A glass band, 48 mm wide, is pulled over each yoke of a transformer core with 3.1 kN. We need a layer between the band and the sharp sheet edges. It must also insulate the sheets from the steel bars in the band's two ends.

Work from the yoke's centre, y across the stack, z outward and x along the yoke. The sheet corners lie at (y, z) = (55, 57.5), (77.5, 52.5), (87.5, 47.5), (95, 42.5), (100, 37.5) and (107.5, 30), and the same on the other side. The bars are 14 mm thick and 90 mm long in x. They lie at y = ±103, with z = 49 on one yoke and 54 on the other.

The test is 1 kV DC, and service is in oil at up to 105 °C. One design should serve both yokes; 1,000 a year.

The band needs a smooth path over a stepped edge, and the bars need a barrier, since the nearer pair comes within about 3 mm of the sheet corners. Pressboard 1.5 mm thick does both. It is cut flat on a steel-rule die and bent hot over a form.

The shape is a 113 mm flat with a shoulder of 57.5 mm inner radius at each side. That curve passes within about 1 mm of the first five corners, so they back the liner, and the band bends over a smooth curve instead of bare edges.

Each shoulder turns through 58 degrees. The nearer bar lies at about 44 degrees, so the liner runs on past it, and it stops just before the sixth corner, which would stand in its way. The width follows from the bars too: 100 mm covers their 90 mm with 5 mm to spare at each end.

The model, in build123d:

```python
"""Strap liner."""

from math import cos, radians, sin
from build123d import *

PACKETS = [(115, 110), (105, 155), (95, 175), (85, 190), (75, 200), (60, 215)]  # sheet width, depth over the packets
CORE_W = PACKETS[0][0]
LINER_W, LINER_T, LINER_FLAT, LINER_ANGLE = 100, 1.5, 113, 58


def shoulder(radius, angle, centre=(LINER_FLAT / 2, 0)):
    """A point (y, z) round the yoke's shoulder, at an angle from upright."""
    return centre[0] + radius * sin(radians(angle)), centre[1] + radius * cos(radians(angle))


inner, outer = CORE_W / 2, CORE_W / 2 + LINER_T
with BuildPart() as liner:
    with BuildSketch(Plane.YZ):
        with BuildLine():
            for radius in (inner, outer):
                Line((0, radius), shoulder(radius, 0))
                RadiusArc(shoulder(radius, 0), shoulder(radius, LINER_ANGLE), radius)
            Line(shoulder(inner, LINER_ANGLE), shoulder(outer, LINER_ANGLE))
            mirror(about=Plane.YZ)
        make_face()
    extrude(amount=LINER_W / 2, both=True)

result = liner.part
```
